- Two of these join a camera cradle to its tilt shafts, one at each side. One drawing must serve both.
- Datum: the tilt axis and the cheek's inner face.
- Shaft: 12 mm, with two opposite flats 11 mm apart, centred 3.5 mm outside the inner face. The bearing's inner ring, 14.9 mm across, begins 9 mm outside it.
- Cradle: a 6 mm plate butts against the inner face, centred 22 mm ahead of the axis, with two M3 threads 8 mm above and below it. The camera must shift at least 3 mm up or down for balance.
- On one side a fixed 4 mm pin reaches in, 14 mm from the axis and 30° above straight back. It must stop the camera at 30° up and 90° down.
- A fixed arm passes 8 mm outside the inner face: an eye of 17.5 mm radius round the axis, with an 18.5 mm hole in front of the bearing, and a shank 26 mm wide that runs straight back.
- Load: 26 N each in a hard landing; 0.45 N m from the motor.
- 400 a year.

The pieces around the cheek leave 8 mm for it, so it is a 7 mm plate milled from 6061 bar. Only a 14.5 mm boss stands 2 mm higher, to meet the bearing's inner ring and nothing else.

The shaft fits a 12 mm bore. Two M3 set screws, one from above and one from below, press on its flats and carry the torque.

The pin runs in a curved slot, 4.4 mm wide and 14 mm from the axis. Its centre line spans 119°. The pin's 0.2 mm of play at each end adds about 0.8°, so the camera just reaches both limits. At 0.45 N m the pin takes 32 N. Both cheeks have the slot, so they stay identical.

At the front, upright slots for the M3 screws let the cradle move 4 mm up or down. The screws' button heads stand 1.65 mm out, more than the 1 mm gap to the arm, but they stay at least 19 mm from the axis and so pass round its eye. A 7 × 24 mm window between them and the boss saves weight.

CAD program (FreeCAD, mm):

```python
"""Cheek."""

import math

import FreeCAD as App
import Part
from FreeCAD import Vector

CLEAR = {2: 2.2, 2.5: 2.7, 3: 3.3, 4: 4.2}
BEARING_BORE = 12
BEARING_LAND = 14.5
BOSS_L = 2
TILT_UP = 30
TILT_DOWN = 90
YOKE_HALF = 13
HUB_BORE = BEARING_BORE
TILT_PIN_D = 4
TILT_STOP_R = 14
CHEEK_T, CHEEK_R = 7, 19
CAMERA_BACK = 10
HEIGHT_TRIM = 4
WING_Y = -35
WING_T = 6
WING_SCREW_Z = 8
Y = Vector(0, 1, 0)
Z = Vector(0, 0, 1)


def line(a, b):
    return Part.LineSegment(a, b).toShape()


def arc(a, b, c):
    return Part.Arc(a, b, c).toShape()


def prism(edges):
    """A closed outline at z = 0, raised to the cheek's thickness."""
    return Part.Face(Part.Wire(edges)).extrude(Z * CHEEK_T)


def upright(shape):
    return [e for e in shape.Edges if e.BoundBox.ZLength > CHEEK_T / 2]


def polar(r, angle):
    return Vector(r * math.cos(angle), r * math.sin(angle), 0)


def arc_slot(r, half_angle, width):
    """A round-ended slot along an arc centred on +x."""
    inner, outer = r - width / 2, r + width / 2
    a, b = -half_angle, half_angle
    end_a = polar(r, a) + polar(width / 2, a - math.pi / 2)
    end_b = polar(r, b) + polar(width / 2, b + math.pi / 2)
    return prism([
        arc(polar(outer, a), polar(outer, 0), polar(outer, b)),
        arc(polar(outer, b), end_b, polar(inner, b)),
        arc(polar(inner, b), polar(inner, 0), polar(inner, a)),
        arc(polar(inner, a), end_a, polar(outer, a)),
    ])


def slot(x, y, length, width):
    """A round-ended slot along y, with its end centres length apart."""
    r, low, high = width / 2, y - length / 2, y + length / 2
    return prism([
        line(Vector(x + r, low, 0), Vector(x + r, high, 0)),
        arc(Vector(x + r, high, 0), Vector(x, high + r, 0), Vector(x - r, high, 0)),
        line(Vector(x - r, high, 0), Vector(x - r, low, 0)),
        arc(Vector(x - r, low, 0), Vector(x, low - r, 0), Vector(x + r, low, 0)),
    ])


def hole(shape, at, way, d, depth, lead_in=0):
    shape = shape.cut(Part.makeCylinder(d / 2, depth, at, way))
    if lead_in:
        shape = shape.cut(Part.makeCone(d / 2 + lead_in, d / 2, lead_in, at, way))
    return shape


def set_screw_holes(shape, at, way, reach):
    """Two opposite M3 holes onto a shaft's flats, tapped next to the bore."""
    for side in (way, -way):
        shape = hole(shape, at, side, 3, reach)
        if reach > YOKE_HALF:
            shape = hole(shape, at + side * YOKE_HALF, side, CLEAR[3], reach - YOKE_HALF)
    return shape


swing, front = TILT_UP + TILT_DOWN - 1, WING_Y + CAMERA_BACK
back = front - 2

cheek = prism([
    arc(Vector(0, -CHEEK_R, 0), Vector(CHEEK_R, 0, 0), Vector(0, CHEEK_R, 0)),
    line(Vector(0, CHEEK_R, 0), Vector(back, CHEEK_R, 0)),
    line(Vector(back, CHEEK_R, 0), Vector(back, -CHEEK_R, 0)),
    line(Vector(back, -CHEEK_R, 0), Vector(0, -CHEEK_R, 0)),
])
cheek = cheek.makeFillet(2, [e for e in upright(cheek) if abs(e.CenterOfMass.x - back) < 1e-4])

# the tilt stop's pin runs here
cheek = cheek.cut(arc_slot(TILT_STOP_R, math.radians(swing / 2), TILT_PIN_D + 0.4))

window = Part.makeBox(7, 24, CHEEK_T, Vector(-13.5 - 7 / 2, -24 / 2, 0))
cheek = cheek.cut(window.makeFillet(3, upright(window)))

for y in (WING_SCREW_Z, -WING_SCREW_Z):
    cheek = cheek.cut(slot(front + WING_T / 2, y, 2 * HEIGHT_TRIM, CLEAR[3]))

cheek = cheek.fuse(Part.makeCylinder(BEARING_LAND / 2, CHEEK_T + BOSS_L)).removeSplitter()
cheek = hole(cheek, Vector(0, 0, CHEEK_T + BOSS_L), -Z, HUB_BORE, CHEEK_T + BOSS_L, 0.3)
# the screw holes run 1 mm past the rim
cheek = set_screw_holes(cheek, Vector(0, 0, CHEEK_T / 2), Y, CHEEK_R + 1)

result = cheek.removeSplitter()
Part.show(result)
```
